Two spring struts hold up the back of a model truck, and their lower ends need something to hang on at the rear axle. That is this part's job; one per truck, 200 a year.

The axle case is aluminium, 48 mm wide, with an 8 mm hole right across it. Taking the case's middle as datum, the struts' ball eyes are centred 32 mm to each side. Each ball is 8 mm wide with a 4.1 mm bore, and is held by an M4 × 16 button screw from outside.

Each strut pushes down with up to 235 N and swings a little as the axle moves. The part must not turn or creep sideways in the case. It lives close to the ground, in sand thrown up by the wheels.

The balls' inner faces lie 28 mm from the middle, so a plain bar 56 mm long seats both and stands 4 mm out of the case on each side.

It is turned from free-cutting steel, mostly because both ends are tapped. An M4 × 16 screw has 8 mm left after the ball, and the thread is 9.5 mm deep, so the screw clamps the ball before it bottoms.

The load acts 8 mm outside the case: 235 N × 8 mm is 1.9 N m. In an 8 mm bar with a 4 mm hole that makes about 40 MPa, which mild free-cutting steel carries easily.

To stop it turning or creeping, the bar is ground to 8.03 mm and pressed into the 8 mm hole. A slim taper over the last millimetre of each end starts it straight. No screw or clip is needed in the case.

CAD program (build123d, mm):

```python
"""Shock bar."""

from build123d import *

UP = (0, 0, 1)
DOWN = (0, 0, -1)
PITCH = {1.6: 0.35, 2: 0.4, 2.5: 0.45, 3: 0.5, 4: 0.7, 5: 0.8, 8: 1.25}
PRESS = 0.03
LINK_BALL_W = 8
SHOCK_Y = 32


def at(point, way=UP, x=None):
    return Location(Plane(origin=point, z_dir=way, x_dir=x))


def outline(points, plane=Plane.XY):
    """A polygon; a third number rounds that corner, or chamfers it if it is negative."""
    turn = sum(a[0] * b[1] - b[0] * a[1] for a, b in zip(points, [*points[1:], points[0]]))
    with BuildSketch(plane) as sketch:
        Polygon(*[p[:2] for p in (points if turn > 0 else points[::-1])], align=None)
        for p in points:
            if len(p) > 2:
                (fillet if p[2] > 0 else chamfer)(sketch.vertices().sort_by_distance((p[0], p[1], 0))[0], abs(p[2]))
    return sketch.sketch


def spun(points):
    """A turned section, as (diameter, z)."""
    return outline([(p[0] / 2, *p[1:]) for p in points], Plane.XZ)


def bore(places, d, depth):
    with Locations(*places):
        Cylinder(d / 2, depth, align=(Align.CENTER, Align.CENTER, Align.MAX), mode=Mode.SUBTRACT)


def tap(places, d, depth):
    """A blind thread, and the core hole that runs on under it."""
    bore(places, d, depth)
    bore(places, d - PITCH[d], depth + 2 * PITCH[d])


def both_halves(points):
    """A section from its half, mirrored in z."""
    return [*points, *[(p[0], -p[1], *p[2:]) for p in points[::-1]]]


SHOCK_BAR_D, SHOCK_BAR_Y = 8, SHOCK_Y - LINK_BALL_W / 2

d = SHOCK_BAR_D + PRESS
with BuildPart() as bar:
    revolve(spun(both_halves([(d, SHOCK_BAR_Y - 1), (d - 0.6, SHOCK_BAR_Y), (0, SHOCK_BAR_Y)])), Axis.Z)
    tap([at((0, 0, SHOCK_BAR_Y)), at((0, 0, -SHOCK_BAR_Y), DOWN)], 4, 9.5)

result = bar.part
```
